We need 150 heads a year for a small classroom robot. The head closes the body over the cells and houses the electronics. Datum: middle of the ledge it stands on.
- Body opening 64.5 × 69.5 mm, corners R4.25, 5 mm deep. Notches 9.5 mm wide and 8 deep lie 14 mm behind the middle on both sides; an M3 screw enters each through the body's wall, 3.5 mm below the ledge. It is opened for every change of cells.
- Ultrasonic module looking forward: board 45 × 20 mm, two cans 16 mm across and 12 long, 26 apart, crystal between them, four pins pointing down. Its plug, four ways at 2.54 mm with two 1 mm ribs on its rear side, must go on one way only. A keeper bar backs the board; two 2 mm tapping screws hold it up against the head at ±26.4 mm, 29.3 ahead and 16 up.
- Circuit board 55 × 53 mm, parts down, with holes at ±24 mm, 12 ahead and 28 behind. A mini-B socket faces back, 16.2 mm below its upper face; it also carries a buzzer.
- Rocker switch, cut-out 13.7 × 8.5 mm, rocker 3.7 mm proud.
- 90 N on the roof. Top at most 35 mm up.
- The wheel servos lie in the body, their tops 17 mm below the ledge. Their cases come to about 58 °C on a long run.

The head is a shell with posts, blocks and lugs that point downward. Printed roof down, they grow upward. PLA will do: it softens near 60 °C, and the head stays cooler than the servos, as its lowest points, the lugs, end 9 mm above them.

Walls and roof are 2 mm, and the outside is 64 × 69 mm, which leaves 0.25 mm a side in the rim. Two lugs reach through the notches and take metal inserts, since the screws come out at every change of cells. Off-centre lugs also prevent fitting it back to front.

A 3.5 mm pad behind the face lengthens the eye holes to 5.5 mm, so they guide the cans; a pocket clears the crystal. Corner blocks stop the module's board. Under its pins a keyway blocks a plug that is shifted or turned round.

Four 5 mm posts carry the circuit board, which puts the USB socket behind a 12 × 9 mm opening. Ribs 4.5 mm high beside the switch meet a wall before the rocker does. The roof under 90 N is to be tested.

CAD program (CadQuery, mm):

```python
"""Head."""

import cadquery as cq

PLAY = 0.25  # a side, between a print and what slides into it
LEAD_IN = 0.4  # chamfer at the mouth of each seat
SMALL_PILOT = 1.6
INSERT_D, INSERT_L = 4, 4  # heat-set insert M3
BODY_W = 69
BODY_D = 74  # deep enough for the cells to stand behind the servos
HEAD_W, HEAD_H, HEAD_R, HEAD_CHAMFER = 64, 35, 4, 2
HEAD_D = BODY_D - BODY_W + HEAD_W
HEAD_WALL = 2
ROOF_Z = HEAD_H - HEAD_WALL
EYE_PITCH, EYE_Z, EYE_PROUD = 26, 19.5, 4
EYE_PAD = 3.5
LUG_Y, LUG_W, LUG_DROP = 14, 9, 8  # a lug on each side, behind the middle, so that the head enters one way round only
LUG_SCREW_Z = -3.5
USB_W, USB_H = 12, 9  # opening for a USB mini-B plug
POST_D, POST_H = 5.5, 5  # posts of the expansion board
STOP_X, STOP_Z = 21.8, 16  # corner blocks that the ultrasonic board lies against
KEEPER_SCREW_X, KEEPER_SCREW_Y = 26.4, 5.2 - HEAD_D / 2
SOUND_D, SOUND_PITCH, SOUND_X, SOUND_Z = 2, 4, -19, 17  # sound holes in the back
SWITCH_X, SWITCH_Z, SWITCH_SLOT_L = 20, 12, 13.7  # power switch in the back, clear of the plugs on the circuit board
GUARD_H, GUARD_T, GUARD_GAP = 4.5, 2, 17  # ribs that stand out further than the rocker
KEYWAY_WALL, KEYWAY_FOOT = 2, 1  # channel for the ultrasonic module's plug
PITCH = 2.54
STRIP_SOCKET_H = 8.5
SONAR_W = 20
SONAR_T = 1.2
CAN_D = 16
CAN_H = 12
CRYSTAL_L = 10
CRYSTAL_W = 3.8
CRYSTAL_Y = 7.8
SONAR_Y = -HEAD_D / 2 - EYE_PROUD + CAN_H
SONAR_PIN_Y, SONAR_PIN_Z = -SONAR_W / 2, -SONAR_T - PITCH / 2  # root of the pins that point down
SWITCH_W = 10.5
SWITCH_CUT_W = 8.5
BOARD_T = 1.6
BOARD_Y = 5
BOARD_HOLES = [(x, y) for x in (-24, 24) for y in (-17, 23)]
BOARD_Z = ROOF_Z - POST_H
NANO_T = 1.6
NANO_USB_H = 3.9
NANO_Z = BOARD_T + STRIP_SOCKET_H  # where its pin bars seat
USB_Z = BOARD_Z - NANO_Z - PITCH - NANO_T - NANO_USB_H / 2


def pilot(places, d, depth):
    """A hole for a tapping screw at each place in force, with a lead-in."""
    return places.cskHole(d, d + 0.6, 90, depth)


def underside(y, z):
    """A workplane that looks down, so that holes go up from it; its y axis points to -y."""
    return cq.Workplane(cq.Plane(origin=(0, y, z), xDir=(1, 0, 0), normal=(0, 0, -1)))


def row(ways, pitch):
    return [(k - (ways - 1) / 2) * pitch for k in range(ways)]


inner_w, inner_d = HEAD_W - 2 * HEAD_WALL, HEAD_D - 2 * HEAD_WALL
head = (
    cq.Workplane("XY")
    .box(HEAD_W, HEAD_D, HEAD_H, centered=(True, True, False))
    .edges("|Z").fillet(HEAD_R)
    .faces(">Z").edges().chamfer(HEAD_CHAMFER)
    .faces("<Z").edges().chamfer(LEAD_IN)
)
room = (
    cq.Workplane("XY")
    .box(inner_w, inner_d, ROOF_Z, centered=(True, True, False))
    .edges("|Z").fillet(HEAD_R - HEAD_WALL)
    .faces(">Z").edges().chamfer(HEAD_CHAMFER / 2)
)
head = head.cut(room)

# lugs that pass the body's ledge; each takes an insert for one of the screws that shut the cells in
inner, outer = HEAD_W / 2 - INSERT_L, HEAD_W / 2
lug = (
    cq.Workplane("XZ", origin=(0, LUG_Y + LUG_W / 2, 0))
    .polyline([(inner, -LUG_DROP), (outer, -LUG_DROP), (outer, outer - inner), (inner, 0)])
    .close()
    .extrude(LUG_W)
    .faces("<Z").edges("|X").chamfer(1.5)
    .faces("<Z").edges("|Y").chamfer(LEAD_IN)
    .cut(cq.Workplane("YZ").center(LUG_Y, LUG_SCREW_Z).circle(INSERT_D / 2).extrude(HEAD_W / 2))
)
head = head.union(lug).union(lug.mirror("YZ"))

# pad behind the face that guides the cans, with a pocket for the module's crystal
pad = cq.Plane(origin=(0, EYE_PAD - inner_d / 2, EYE_Z), xDir=(-1, 0, 0), normal=(0, 1, 0))
head = head.union(
    cq.Workplane(pad)
    .center(0, (ROOF_Z - EYE_Z - SONAR_W / 2) / 2)
    .rect(2 * STOP_X, ROOF_Z - EYE_Z + SONAR_W / 2)
    .extrude(-EYE_PAD)
)
head = head.cut(
    cq.Workplane(pad).center(0, CRYSTAL_Y).slot2D(CRYSTAL_L + 1, CRYSTAL_W + 1).extrude(-EYE_PAD)
)

# keyway under the module's pins: its cheeks stop a plug that is one pin off, its floor the ribs of one that is turned round
face_y, plug_y, top = -inner_d / 2, SONAR_Y - SONAR_PIN_Z, EYE_Z + SONAR_PIN_Y - PLAY
floor_y, cheek_y, channel = plug_y - PITCH / 2 - PLAY, plug_y + PITCH / 2, 4 * PITCH + 2 * PLAY
keyway = (
    cq.Workplane("YZ", origin=(-channel / 2 - KEYWAY_WALL, 0, 0))
    .polyline([
        (face_y, KEYWAY_FOOT),
        (cheek_y, KEYWAY_FOOT),
        (cheek_y, top + SONAR_Y - cheek_y),
        (face_y, top + SONAR_Y - face_y),
    ])
    .close()
    .extrude(channel + 2 * KEYWAY_WALL)
)
foot = (0, floor_y + PITCH, KEYWAY_FOOT)
keyway = keyway.cut(cq.Workplane("XY", origin=foot).rect(channel, 2 * PITCH).extrude(top))
keyway = keyway.cut(
    cq.Workplane("XY", origin=foot)
    .rect(channel + 2 * LEAD_IN, 2 * PITCH + 2 * LEAD_IN)
    .extrude(LEAD_IN, taper=45)
)
head = head.union(keyway)

# eye holes for the 16 mm cans of an HC-SR04, led in from inside
head = (
    head.copyWorkplane(cq.Workplane(pad))
    .pushPoints([(x, 0) for x in row(2, EYE_PITCH)])
    .cskHole(CAN_D + 2 * PLAY, CAN_D + 2 * PLAY + 2 * LEAD_IN, 90, EYE_PAD + HEAD_WALL)
)

# corner blocks: they stop the ultrasonic board and take the keeper's screws
block = cq.Workplane("XY", origin=(STOP_X, -inner_d / 2 - 0.5, STOP_Z)).box(
    inner_w / 2 - STOP_X + 0.5, inner_d / 2 + SONAR_Y + 0.5, ROOF_Z - STOP_Z, centered=False
)
head = head.union(block).union(block.mirror("YZ"))
head = pilot(
    head.copyWorkplane(underside(KEEPER_SCREW_Y, STOP_Z)).pushPoints([(-KEEPER_SCREW_X, 0), (KEEPER_SCREW_X, 0)]),
    SMALL_PILOT,
    6,
)

# posts of the expansion board
head = head.union(
    cq.Workplane("XY", origin=(0, BOARD_Y, BOARD_Z)).pushPoints(BOARD_HOLES).circle(POST_D / 2).extrude(POST_H)
)
head = pilot(
    head.copyWorkplane(underside(BOARD_Y, BOARD_Z)).pushPoints([(x, -y) for x, y in BOARD_HOLES]),
    SMALL_PILOT,
    POST_H,
)

# USB opening, sound holes, and the cut-out for a KCD11 rocker switch
back = (0, HEAD_D / 2, 0)
opening = (
    cq.Workplane("XZ", origin=back)
    .center(0, USB_Z)
    .rect(USB_W, USB_H)
    .extrude(HEAD_WALL)
    .edges("|Y").chamfer(1.2)
)
sound = (
    cq.Workplane("XZ", origin=back)
    .center(SOUND_X, SOUND_Z)
    .rarray(SOUND_PITCH, SOUND_PITCH, 3, 2)
    .circle(SOUND_D / 2)
    .extrude(HEAD_WALL)
)
switch = (
    cq.Workplane("XZ", origin=back)
    .center(SWITCH_X, SWITCH_Z)
    .rect(SWITCH_SLOT_L, SWITCH_CUT_W)
    .extrude(HEAD_WALL)
)
head = head.cut(opening).cut(sound).cut(switch)

# guard ribs: they meet a wall before the rocker does
root, tip, low, high = HEAD_D / 2 - 1, HEAD_D / 2 + GUARD_H, SWITCH_Z - SWITCH_W / 2, SWITCH_Z + SWITCH_W / 2
for x in row(2, GUARD_GAP + GUARD_T):
    guard = (
        cq.Workplane("YZ", origin=(SWITCH_X + x - GUARD_T / 2, 0, 0))
        .polyline([(root, low), (tip, low), (tip, high), (root, high + tip - root)])
        .close()
        .extrude(GUARD_T)
        .edges("|X and >Y").fillet(2)
    )
    head = head.union(guard)

result = head
```
